- Sliding jaw of a forging gripper: it joins piston and guide rods to a long finger. The same piece, turned over, serves the other side.
- Datum: the gripper's middle and cylinder axis, jaw open; y outward, x forward. It closes by 30 mm and must not cross the middle.
- The body's end covers reach y = 85, its front face x = 72.
- The beam's face lies behind the jaw at x = −56. Two M8 proximity switches in it, at y = 143 and 97 and z = 0, see the end wall's back with the jaw open and shut; with a forging held, neither may see it.
- Piston rod flange: 60 mm across, 8 thick, inner face at y = 116, four M8 on a 45 mm circle. Outside it the rod's end carries a 21 × 4 mm washer and an M8 cap screw, which reach y = 136.2 and float 0.5 mm sideways.
- Two 25 mm guide rods with 26 × 32 mm feet at (x, z) = (40, −33.5) and (−40, 33.5), each tapped M12. The first carries a rack. The other jaw's rods pass at (40, 33.5) and (−40, −33.5).
- The finger's back lies at x = 98: 115 × 105 mm, with seven 90° grooves at 15 mm pitch, a slot, open toward the middle, for an M16 bolt at y = 52.
- A 2 mm cover on top and a 5 mm guard underneath are each held by two M5 screws, at x = −14 and 22, y = 128.
- Worst load: 3.1 kN outward at x = 308.5.
- Hot scale; 36 a year.

The finger's load has to turn a corner, from a seat in front of the body to rods beside it. That makes an L: a 30 mm end wall for the rods and a 24 mm leg across the front, 2 mm clear of the body. The weakest place is the end wall at the front rods, where 47 mm of its height keeps the full 30 mm. Even alone that sees 3,100 × 268.5 / (47 × 30² / 6) = 118 MPa. 7075 carries that easily at a third of steel's weight. It is milled from a block and hard anodised against scale.

Each rod's foot sits 7 mm deep in an oblong pocket, whose floor takes the moment and whose sides stop the rod turning. The other jaw's rods pass through 26 mm holes.

The M16 thread is near the inner edge. The finger tips about the outer edge, 94 mm away, so tipping asks the bolt for only 3,100 × 210.5 / 94 = 6.9 kN. Sliding asks for more: teeth and open slot leave the finger free to move outward, and friction alone holds the 3.1 kN. At a coefficient of 0.1 that takes 3.1 / 0.1 = 31 kN of clamping, so the bolt must be drawn to 60 kN. Seven teeth, 3.5 mm high, lie evenly about the middle height, so the jaw works either way up. Shut, its leg stops 1 mm short of the middle.

The part in CadQuery (millimetres):

```python
"""Jaw, drawn open and on the -y side: the brief's outward y is -y here."""

import math
import cadquery as cq

BOTH = (-1, 1)
PITCH = {5: 0.8}
CLEARANCE = {8: 9, 12: 13.5}
COUNTERBORE = {8: 14.5, 12: 22}

GUIDE_X = 40
GUIDE_Z = 33.5
GUIDE_D = 25
GUIDE_WAY = GUIDE_D + 1
ROD_SEAT = 7
ROD_FOOT, ROD_FOOT_R, FOOT_PLAY = (26, 32), 6.5, 0.1  # an oblong foot takes the finger's moment and clocks the rack
ROD_WASHER = (8.4, 21, 4)
ROD_FLANGE_D, ROD_FLANGE_T, ROD_FLANGE_CIRCLE = 60, 8, 45
WASHER_ROOM = (ROD_WASHER[1] + 3, ROD_FLANGE_T + ROD_WASHER[2] + 1)  # in the jaw: diameter, depth
JAW_BACK, JAW_FRONT, JAW_OUTER, JAW_INNER, JAW_T, JAW_TOP, JAW_ROOT_R = -55, 98, 146, 31, 24, 52.5, 4
JAW_WALL = 30  # the end wall that carries the rods
JAW_FACE = JAW_OUTER - JAW_WALL
HEEL, HEEL_NOTCH = 20, (24, 5)  # the switches see this much of the wall's back, beside a notch of that height and depth
SERRATIONS, SERRATION_H, SERRATION_LAND = [15 * k for k in range(-3, 4)], 4, 0.5
FINGER_BOLT_Y = 52


def polar(diameter, count, first=0):
    turns = [math.radians(first + 360 * k / count) for k in range(count)]
    return [(diameter / 2 * math.cos(a), diameter / 2 * math.sin(a)) for a in turns]


JAW_SHEET_SCREWS = [(-14, -128), (22, -128)]
JAW_SPARE_HOLES = [(s * 18, -141) for s in BOTH]
JAW_RODS = [(GUIDE_X, -GUIDE_Z), (-GUIDE_X, GUIDE_Z)]  # the rack rod, the plain rod


def blind_hole(points):
    """What a blind hole takes out, down from its mouth at the origin; points are radius and height."""
    return cq.Workplane("XZ").polyline([(0, 0), *points]).close().revolve(360, (0, 0, 0), (0, 1, 0))


leg, h, land = JAW_FRONT - JAW_T, SERRATION_H, SERRATION_LAND
jaw = (
    cq.Workplane("XY")
    .polyline([(JAW_BACK, -JAW_OUTER), (JAW_FRONT, -JAW_OUTER), (JAW_FRONT, -JAW_INNER),
               (leg, -JAW_INNER), (leg, -JAW_FACE), (JAW_BACK, -JAW_FACE)])
    .close()
    .extrude(JAW_TOP, both=True)
    .edges("|Z")
    .edges(cq.selectors.NearestToPointSelector((leg, -JAW_FACE, 0)))
    .fillet(JAW_ROOT_R)
)

serration = (
    cq.Workplane("XZ", origin=(JAW_FRONT, -JAW_INNER, 0))
    .polyline([(0, -h), (h - land, -land), (h - land, land), (0, h)])
    .close()
    .extrude(JAW_OUTER - JAW_INNER)
)
for z in SERRATIONS:
    jaw = jaw.union(serration.translate((0, 0, z)))

# spot face for the finger's bolt, and its M16 thread
jaw = (
    jaw.copyWorkplane(cq.Workplane("YZ", origin=(JAW_FRONT + h, -FINGER_BOLT_Y, 0)))
    .cboreHole(16, 20, h)
)

wall_face = cq.Workplane("XZ", origin=(0, -JAW_FACE, 0))
jaw = jaw.cut(wall_face.circle(ROD_FLANGE_D / 2 + 0.5).extrude(ROD_FLANGE_T))
jaw = jaw.cut(wall_face.circle(WASHER_ROOM[0] / 2).extrude(WASHER_ROOM[1]))

heel_notch = (
    cq.Workplane("YZ", origin=(JAW_BACK, -JAW_FACE, 0))
    .rect(2 * (JAW_WALL - HEEL), HEEL_NOTCH[0])
    .extrude(HEEL_NOTCH[1])
    .edges("|X")
    .fillet(6.5)
)
jaw = jaw.cut(heel_notch)

rod_seat = (
    wall_face.rect(ROD_FOOT[0] + FOOT_PLAY, ROD_FOOT[1] + FOOT_PLAY)
    .extrude(ROD_SEAT)
    .edges("|Y")
    .fillet(ROD_FOOT_R)
)
for x, z in JAW_RODS:
    jaw = jaw.cut(rod_seat.translate((x, 0, z)))

outer_face = cq.Workplane("XZ", origin=(0, -JAW_OUTER, 0))
jaw = (
    jaw.copyWorkplane(outer_face)
    .pushPoints(JAW_RODS)
    .cboreHole(CLEARANCE[12], COUNTERBORE[12], 14)
    .copyWorkplane(outer_face)
    .pushPoints(polar(ROD_FLANGE_CIRCLE, 4))
    .cboreHole(CLEARANCE[8], COUNTERBORE[8], 9.8)
    .copyWorkplane(outer_face)
    .pushPoints([(0, 0)])
    .hole(19)
    .copyWorkplane(outer_face)
    .pushPoints([(x, -z) for x, z in JAW_RODS])  # the other jaw's rods pass here
    .hole(GUIDE_WAY)
)

spare_hole = blind_hole([(2, 0), (2, -5), (0, -5 - 0.3 * 4)])
drill_d, drill_depth = 5 - PITCH[5], 10 + 3 * PITCH[5]
sheet_screw = blind_hole([(2.5, 0), (2.5, -10), (drill_d / 2, -10), (drill_d / 2, -drill_depth),
                          (0, -drill_depth - 0.3 * drill_d)])
for hole, places in ((spare_hole, JAW_SPARE_HOLES), (sheet_screw, JAW_SHEET_SCREWS)):
    for x, y in places:
        jaw = jaw.cut(hole.translate((x, y, JAW_TOP)))
        jaw = jaw.cut(hole.mirror("XY").translate((x, y, -JAW_TOP)))

result = jaw
```
